- Seals the rear cover of a robot joint against workshop dust (IP50). The joint holds greased gears.
- Datum: the joint's axis. The housing's rear face is a rim from 98 to 108 mm diameter, with four bosses of 5.5 mm radius on a 97 mm circle at 45°, 135°, 225° and 315°.
- An M3 screw passes through the middle of each boss.
- The metal cover rests on the bosses inside 90.4 mm diameter. Outside that it leaves a gap of 0.8 mm over the housing's face.
- The seal must not get under that resting land, or show past the housing's 108 mm outside.
- Opened for service now and then.
- 500 a year.

The cover fixes the gap at 0.8 mm, so the thickness decides the squeeze. A 1 mm sheet is pressed by 20 %, enough to follow a machined face without bending the cover between four screws. Ordinary 1 mm sheet may come 0.2 mm thin, and then nothing is squeezed. Order it to ±0.1 mm, which keeps the squeeze between 11 and 27 %.

NBR stands grease and comes as sheet. The part is flat, so a steel-rule die cuts outline and holes in one stroke, and the die costs little.

The outside is 104.6 mm, 1.7 mm inside the housing's edge all round. The inside is 98 mm, like the rim's, with an eye of 5.4 mm diameter round each screw hole. The eyes end 0.6 mm short of the cover's resting land. If rubber lay under that land, the cover would no longer sit metal to metal and the squeeze would depend on the screws.

A ring that fills the face, from 90.6 to 107.4 mm, fails at both edges. Rubber keeps its volume: on the 4.7 mm of rim that such a ring covers, a squeeze of 0.2 mm pushes each edge out by 0.2 x 4.7 / (2 x 0.8) = 0.6 mm, so it shows 0.3 mm past the housing. Inside, it clears the land by 0.1 mm, and the play of the screws in their holes alone lets it shift by 0.2 mm, which takes it under the land.

The eyes keep the rubber that is squeezed near the land small. Their 1 mm of rubber round the hole bulges by 0.3 x 1 / (2 x 0.8) = 0.2 mm with the thickest sheet, which leaves 0.2 mm for the shift and 0.2 mm for the die. A plain ring that reaches as far in has 6.5 mm of rubber on each boss beside the screw, which bulges by 0.3 x 6.5 / (2 x 0.8) = 1.2 mm and gets under the land. Outside, the 3.3 mm wide ring bulges by 0.3 x 3.3 / (2 x 0.8) = 0.6 mm; with shift and die that takes 1.0 of the 1.7 mm.

Four 3.4 mm holes let the M3 screws through. Outside each hole, 2.1 mm of rubber remains to seal. Once in, the screws also hold the ring in place.

The model, in build123d:

```python
"""Gasket medium."""

import math
from collections import namedtuple
from dataclasses import dataclass
from build123d import *

SEAM = 0.5  # running gap between two links
WALL = 5
GASKET_T = 1
STOP_R = 3.3
CLEARANCE = {3: 3.4, 4: 4.5, 5: 5.5, 6: 6.6, 8: 9}
Holes = namedtuple("Holes", "kind d pcd angles depth")
Nut = namedtuple("Nut", "bore d pitch height slot_w slot_h land", defaults=(None,))


def around(count, first=0):
    return tuple(first + 360 * k / count for k in range(count))


def polar(radius, angle):
    return radius * math.cos(math.radians(angle)), radius * math.sin(math.radians(angle))


def spots(holes):
    return [polar(holes.pcd / 2, angle) for angle in holes.angles]


PLATE_T = 4
WAVE_HUB, NOSE_L = 11, 3
STACK_END = 61
WINDING_GAP = 0.5
PILOT_Z = 65
SEAT_END = 67
BRAKE_Z = 73
LOWER_PILLAR = 20
BOARD_T = 1.6
READER_Z = BRAKE_Z + LOWER_PILLAR
TUBE_SEAL_BACK = 3  # inside the shaft's nose, so that the lip runs on the tube's hard land, 4 or more from its bonded seat
RACE_Z = 8
CLAMP_T = 10
GROOVE_H = 1.15
PILLAR_ANGLES, RIB_ANGLES = around(3, 60), around(4, 45)
MOTOR_ANGLE, TUBE_ANGLE, ENCODER_ANGLE, BRAKE_ANGLE = 150, 208, 244, 274  # the ways that their leads take
BOARD_BORE = 16
BOARD_RIM = 3
PLUG_INSET = 7
DOWEL_IN = 4.5
KEY_PIN_D, KEY_PIN_L, KEY_PIN_ANGLE = 2, 10, MOTOR_ANGLE + 180  # a spring pin, half in the housing and half in the stator's notch, turns the leads to their slot
CHANNEL_H = 5.5
Plug = namedtuple("Plug", "r angle width depth height entry pegs x", defaults=(0, (), 0))
LYING = (17.6, 7.4)
HARNESS_W, MOTOR_W, ENCODER_SIZE, BRAKE_SIZE = 15.6, 12.6, (13.2, 4.2, 7.3), (5.9, 4.5, 8)


@dataclass(frozen=True)
class Rear:
    """Motor shaft, brake, encoder reader and drive board; the three arm joints share one set of sizes, the wrist another."""
    name: str
    setback: float
    wave_end: float
    plate_z: float
    stack: float
    brake_d: float
    brake_pcd: float
    pillar_pcd: float
    upper_pillar: float
    board_d: float
    harness_plug: Plug
    neck_angle: float
    motor_plug: Plug

    wave_z = property(lambda s: s.wave_end - WAVE_HUB)
    nose_z = property(lambda s: s.wave_z - NOSE_L)
    tube_seal_z = property(lambda s: s.nose_z + TUBE_SEAL_BACK)
    slot_x = property(lambda s: s.brake_d / 2 - CHANNEL_H + 1)
    stack_z = property(lambda s: STACK_END - s.stack)
    board_z = property(lambda s: READER_Z + BOARD_T + s.upper_pillar)
    brake_holes = property(lambda s: Holes("tap", 3, s.brake_pcd, around(3, 90), BRAKE_Z - PILOT_Z))
    pillar_holes = property(lambda s: Holes("tap", 3, s.pillar_pcd, PILLAR_ANGLES, BRAKE_Z - PILOT_Z))
    neck_plug = property(lambda s: s.harness_plug._replace(angle=s.neck_angle, x=(s.board_d - BOARD_BORE) / 2 - BOARD_RIM))
    encoder_plug = property(lambda s: Plug(s.board_d / 2 - PLUG_INSET, ENCODER_ANGLE, *ENCODER_SIZE))
    brake_plug = property(lambda s: Plug(s.board_d / 2 - PLUG_INSET, BRAKE_ANGLE, *BRAKE_SIZE))
    plugs = property(lambda s: (s.harness_plug, s.neck_plug, s.motor_plug, s.encoder_plug, s.brake_plug))


ARM = Rear("arm", setback=14, wave_end=22, plate_z=23, stack=23, brake_d=66, brake_pcd=58, pillar_pcd=74, upper_pillar=8, board_d=82,
           harness_plug=Plug(26, TUBE_ANGLE, HARNESS_W, *LYING, -1, (-2.35, 2.35)), neck_angle=220, motor_plug=Plug(23.5, MOTOR_ANGLE, MOTOR_W, *LYING, 1, (0,)))


@dataclass(frozen=True)
class Size:
    """One size of joint."""
    name: str
    d: float
    length: float
    wall: float
    cap_h: float
    cap_holes: Holes
    rear_bore: float
    ring_d: float  # the reducer's ring that is screwed to the housing
    ring_w: float
    ring_holes: Holes
    dish: float  # how far the front plate's flange, and the gears with it, lie behind its hub
    brim_ring: float  # the O-ring between grease room and motor
    mesh_d: float
    spline_holes: Holes  # between the reducer and the output flange
    stator_d: float
    rotor_d: float
    overhang: float  # how far stator and magnets reach past the rotor's seat
    coils: int
    coil_bore: float  # inside and outside of the end turns
    coil_d: float
    lead_r: float  # where the motor's leads leave the winding
    lead_layers: int  # leads to a phase
    plate_pcd: float
    flange_d: float
    flange_z: float
    dowel: Holes
    rear: Rear

    plate_z = property(lambda s: s.rear.plate_z + s.dish)
    gear_end = property(lambda s: s.plate_z + s.rear.setback)
    shoulder_z = property(lambda s: s.gear_end + PLATE_T)
    floor_z = property(lambda s: s.shoulder_z + s.ring_holes.depth + UNDER_THREAD)
    stack = property(lambda s: s.rear.stack + s.overhang)
    motor_end = property(lambda s: STACK_END + s.overhang)
    stack_end = property(lambda s: s.motor_end + s.rear.setback)
    coil_room = property(lambda s: (s.coil_bore - 2 * WINDING_GAP, s.coil_d + 2 * WINDING_GAP))
    seat_end = property(lambda s: SEAT_END + s.rear.setback)
    lip_d = property(lambda s: s.stator_d - 4)
    plate_d = property(lambda s: s.rear_bore - 1)
    socket_depth = property(lambda s: -s.flange_z - SEAM)
    cap_top = property(lambda s: s.length + s.cap_h)
    plate_holes = property(lambda s: Holes("blind tap", 3, s.plate_pcd, RIB_ANGLES, 8))
    key_pin = property(lambda s: Holes("blind", KEY_PIN_D, s.stator_d + 0.2, (KEY_PIN_ANGLE,), KEY_PIN_L))


@dataclass(frozen=True)
class CupSize(Size):
    """With a cup-type set, which is a size stronger in the same bore: its circular spline is held, and the output bearing lies round the turning cup."""
    cup_l: float  # from the boss to the circular spline's front
    boss_d: float
    boss_t: float
    boss_bore: float
    wave_w: float
    room_d: float  # what the cup needs to flex in
    race_d: float  # bore, outside and width of the output bearing
    race_seat_d: float
    race_w: float
    land_d: float  # bore and outside of the output's lip seal
    seal_d: float
    plate_spigot: float  # carries the front plate's O-ring into the stator's bore, where the shoulder has no land for it inside the screws

    ring_z = property(lambda s: s.gear_end - s.ring_w)
    boss_z = property(lambda s: s.ring_z - s.cup_l)
    clamp_z = property(lambda s: s.boss_z + s.boss_t + CLAMP_T)
    race_end = property(lambda s: RACE_Z + s.race_w)
    brim_groove_z = property(lambda s: s.plate_z + PLATE_T + (1 if s.plate_spigot else -GROOVE_H))
    outer_nut = property(lambda s: Nut(s.land_d + 2 * SEAM, s.race_seat_d + 2, 1, RACE_Z, 6, 1.5))
    inner_nut = property(lambda s: Nut(s.race_d, s.land_d + 4, 1, 3.5, 6, 1.2, s.land_d))
    plate_dowel = property(lambda s: Holes("blind ream", 4, s.ring_d - 8, (s.ring_holes.angles[1] / 2,), DOWEL_IN))


MEDIUM = CupSize("medium", d=108, length=127, wall=WALL, cap_h=11, cap_holes=Holes("blind tap", 3, 97, RIB_ANGLES, 9), rear_bore=88,
                 ring_d=85, ring_w=10, ring_holes=Holes("blind tap", 4, 75, around(16), 10), dish=0, brim_ring=65, mesh_d=63, spline_holes=Holes("tap", 6, 30, around(8), CLAMP_T),
                 cup_l=24, boss_d=40, boss_t=3, boss_bore=20, wave_w=9, room_d=68,  # size 25
                 race_d=80, race_seat_d=96, race_w=8, land_d=84, seal_d=91, plate_spigot=4.5,
                 stator_d=68, rotor_d=45, overhang=0, coils=12, coil_bore=49, coil_d=63,
                 lead_r=30.5, lead_layers=1, plate_pcd=78, flange_d=90, flange_z=-13, dowel=Holes("blind ream", 4, 82, (22.5,), DOWEL_IN), rear=ARM)
UNDER_THREAD = 4.5
s = MEDIUM
margin = 1.7  # to the housing's outside, for the rubber's bulge, shift and die
eye_r = STOP_R - 0.6  # round the screw holes; the eyes end so far short of the cover's resting land
hole_r = CLEARANCE[3] / 2
thickness = GASKET_T

with BuildPart() as part:
    with BuildSketch():
        Circle(s.d / 2 - margin)
        Circle(s.d / 2 - s.wall, mode=Mode.SUBTRACT)  # like the rim's inside
        with Locations(*spots(s.cap_holes)):
            Circle(eye_r)
            Circle(hole_r, mode=Mode.SUBTRACT)
    extrude(amount=thickness)

result = part.part
```
